- Body of a 450 mm linear axis in a dusty workshop; 400 a year. Heights are from the base, sideways sizes from its middle.
- Two hardened rails at ±24: dovetail feet 15 wide, 3.2 high, 60° flanks, seated 10.3 up.
- The carriage sweeps ±42 from 14.8 to 31.3 up; between the rails it tapers to ±6 at 6.2 up. Its 8 mm ribs at ±27 leave through the open top beside a fixed cover ±22 wide.
- Sealing strips 12 x 0.8 at ±27 run 36.7 up and return 4.6 up.
- End blocks, 90 x 39, bring M4 screws at ±38.4, 8.8 and 35.4 up, and 4 mm pins at ±10.3, 4 up. Thrust 2,100 N.
- The machine has 9 mm centring rings at 40 pitch and side clamps with 4.5 mm noses, centred 7.7 up.
- Switch hooks with 2.3 mm necks, 36.5 up.
- Grease nipples 28.6 up, at 198, 231 and 264 from the drive end.

The same section runs the whole length and 180 m are needed a year, so I extrude it in 6063-T6. The side walls are 2 mm. Grooves for clamps, switches and strip edges come with the section.

The strips return through 20 x 5.8 mm hollows under the rails. Only 2.4 mm of floor is left above them, too thin for rail screws. The dovetail seats are therefore milled 0.3 mm wider than the feet, and a wheel coming through the open top rolls a groove 1 mm wide and 1.9 mm deep into each inner lip. That pushes the rail against the milled outer flank.

The end threads are M4, 12 mm deep, in channels of the section; on average each carries 2,100 / 4 = 525 N. The pin holes are reamed together with the blocks. Recesses for the rings are 9 H7 and 2.1 mm deep, which leaves 3.2 mm of floor at the middle. One long recess near the far end takes a ring at any place along it. Ports of 10 mm open the walls to the nipples; they need plugs against the dust.

The part in CadQuery (millimetres):

```python
"""Frame. With the rails staked in: a wedge wheel comes down through the open top and rolls each inner lip over the foot, which drives the rail against the milled outer flank."""

import math
import cadquery as cq

FRAME_L, FRAME_W, FRAME_H, FRAME_WALL = 450, 90, 39, 2
SIDE = FRAME_W / 2
RECESS_D, RECESS_DEPTH, RECESS_FIRST = 9, 2.1, 20
RECESS_PITCH, RECESSES = 40, 5
LONG_RECESS = (368, 425)
BASE_LINE_Y = 23
PORT_X, PORT_PITCH, PORT_H = 231, 33, 28.6
PORT_D, PORT_DEPTH = 10, 3
END_SCREW_Y, END_SCREW_LOW, END_SCREW_HIGH = 38.4, 8.8, 35.4
THREAD_D, THREAD_PITCH, THREAD_DEPTH = 4, 0.7, 12
RAIL_Y = 24
RAIL_SEAT = 10.3
DOVETAIL_W, DOVETAIL_H, DOVETAIL_ANGLE = 15, 3.2, 60
SEAT_PLAY, STAKE_Y, STAKE_W = 0.3, 16, 1  # a seat is milled this much wider than the foot, and closed by a groove rolled into its inner lip
STAKE_DEPTH = 2 * SEAT_PLAY * DOVETAIL_H / STAKE_W
RAIL_FOOT = [(DOVETAIL_W / 2 - h / math.tan(math.radians(DOVETAIL_ANGLE)), RAIL_SEAT + h) for h in (0, DOVETAIL_H)]
RIB_Y = 27
RIB_W = 8
BLOCK_PIN_D, BLOCK_PIN_IN, BLOCK_PIN_Y, BLOCK_PIN_H = 4, 8, 10.3, 4
SLOT_FLOOR, SLOT_LIP, SLOT_LOW, SLOT_MOUTH = 41.8, 43.8, 34, (35.1, 37.8)  # inside of the switch groove
BOTH = (-1, 1)

END_SCREWS = [(s * END_SCREW_Y, h) for h in (END_SCREW_LOW, END_SCREW_HIGH) for s in BOTH]
PORTS = [PORT_X + k * PORT_PITCH for k in (-1, 0, 1)]
RECESS_X = [RECESS_FIRST + k * RECESS_PITCH for k in range(RECESSES)]
BLOCK_PINS = [(s * BLOCK_PIN_Y, BLOCK_PIN_H) for s in BOTH]


def outline(corners):
    """A sketch through corners (u, v), or (u, v, radius) where one is rounded."""
    points = [c[:2] for c in corners]
    sketch = cq.Sketch().polygon(points + points[:1])
    for u, v, radius in (c for c in corners if len(c) == 3):
        sketch = sketch.reset().vertices(cq.selectors.NearestToPointSelector((u, v, 0))).fillet(radius)
    return sketch.reset()


def both_sides(half):
    return half + [(-c[0], *c[1:]) for c in half[::-1]]


def frame_section():
    """The channel, with a clamp groove and a switch groove in each side, and the seats closed on the rails."""
    # Band grooves, rail seats and the hollows for the returning bands
    inner, slot = SIDE - FRAME_WALL, RIB_Y + RIB_W / 2 + 1
    base = [(BASE_LINE_Y - 0.5, 0), (BASE_LINE_Y, 0.3), (BASE_LINE_Y + 0.5, 0), (SIDE, 0, 1)]
    clamp_groove = [(SIDE, 5.4), (43.3, 5.4), (43.3, 4.4), (41.6, 4.4), (41.6, 11), (43.3, 11), (43.3, 10), (SIDE, 10)]
    switch_groove = [(SIDE, SLOT_MOUTH[0]), (SLOT_LIP, SLOT_MOUTH[0]), (SLOT_LIP, SLOT_LOW), (SLOT_FLOOR, SLOT_LOW), (SLOT_FLOOR, SLOT_MOUTH[1]), (SIDE, SLOT_MOUTH[1]), (SIDE, FRAME_H, 0.5)]
    band_groove = [(slot, FRAME_H, 0.4), (slot, 37.8), (slot + 1.5, 37.8), (slot + 1.5, 36.4), (slot, 36.4), (slot, 35.2)]
    lip = RAIL_FOOT[-1][1]
    room = [(34, 32.2, 1), (inner, 32.2, 1), (inner, lip, 1.5)]
    seat = [(RAIL_Y + y, h) for y, h in RAIL_FOOT[::-1]] + [(RAIL_Y - y, h) for y, h in RAIL_FOOT]
    stake = [(STAKE_Y + STAKE_W / 2, lip), (STAKE_Y, lip - STAKE_DEPTH), (STAKE_Y - STAKE_W / 2, lip)]
    trough = [(14.6, lip, 1), (6.4, 5.3, 2)]
    return outline(both_sides(base + clamp_groove + switch_groove + band_groove + room + seat + stake + trough))


# The extrusion, with its hollows and screw channels
frame = cq.Workplane("YZ").placeSketch(frame_section()).extrude(FRAME_L)
hollows = (
    cq.Workplane("YZ")
    .pushPoints([(s * 24, 5) for s in BOTH])
    .rect(20, 5.8)
    .extrude(FRAME_L)
    .edges("|X")
    .fillet(1)
)
screw_channels = cq.Workplane("YZ").pushPoints(END_SCREWS).circle((THREAD_D - THREAD_PITCH) / 2).extrude(FRAME_L)
frame = frame.cut(hollows).cut(screw_channels)

# Seats for centring rings of 9 mm
recesses = cq.Workplane("XY").pushPoints([(x, 0) for x in RECESS_X]).circle(RECESS_D / 2).extrude(RECESS_DEPTH)
long_recess = (
    cq.Workplane("XY")
    .center(sum(LONG_RECESS) / 2, 0)
    .slot2D(LONG_RECESS[1] - LONG_RECESS[0] + RECESS_D, RECESS_D)
    .extrude(RECESS_DEPTH)
)
frame = frame.cut(recesses).cut(long_recess)

# grease ports
for s in BOTH:
    ports = (
        cq.Workplane("XZ", origin=(0, s * SIDE, 0))
        .pushPoints([(x, PORT_H) for x in PORTS])
        .circle(PORT_D / 2)
        .extrude(s * PORT_DEPTH)
    )
    frame = frame.cut(ports)

# end block threads
threads = cq.Workplane("YZ").pushPoints(END_SCREWS).circle(THREAD_D / 2).extrude(THREAD_DEPTH)

# pin holes 4 H7, reamed in a deeper drilled hole
pin_r, drill_r, drill_depth = BLOCK_PIN_D / 2, (BLOCK_PIN_D - 0.1) / 2, BLOCK_PIN_IN + 0.6
pin_hole = (
    cq.Workplane("XY")
    .polyline([
        (0, 0),
        (0, pin_r),
        (BLOCK_PIN_IN, pin_r),
        (BLOCK_PIN_IN, drill_r),
        (drill_depth, drill_r),
        (drill_depth + drill_r * math.tan(math.radians(20)), 0),
    ])
    .close()
    .revolve(360, (0, 0, 0), (1, 0, 0))
)

for holes in [threads] + [pin_hole.translate((0, y, h)) for y, h in BLOCK_PINS]:
    frame = frame.cut(holes).cut(holes.mirror("YZ", (FRAME_L / 2, 0, 0)))

result = frame
```
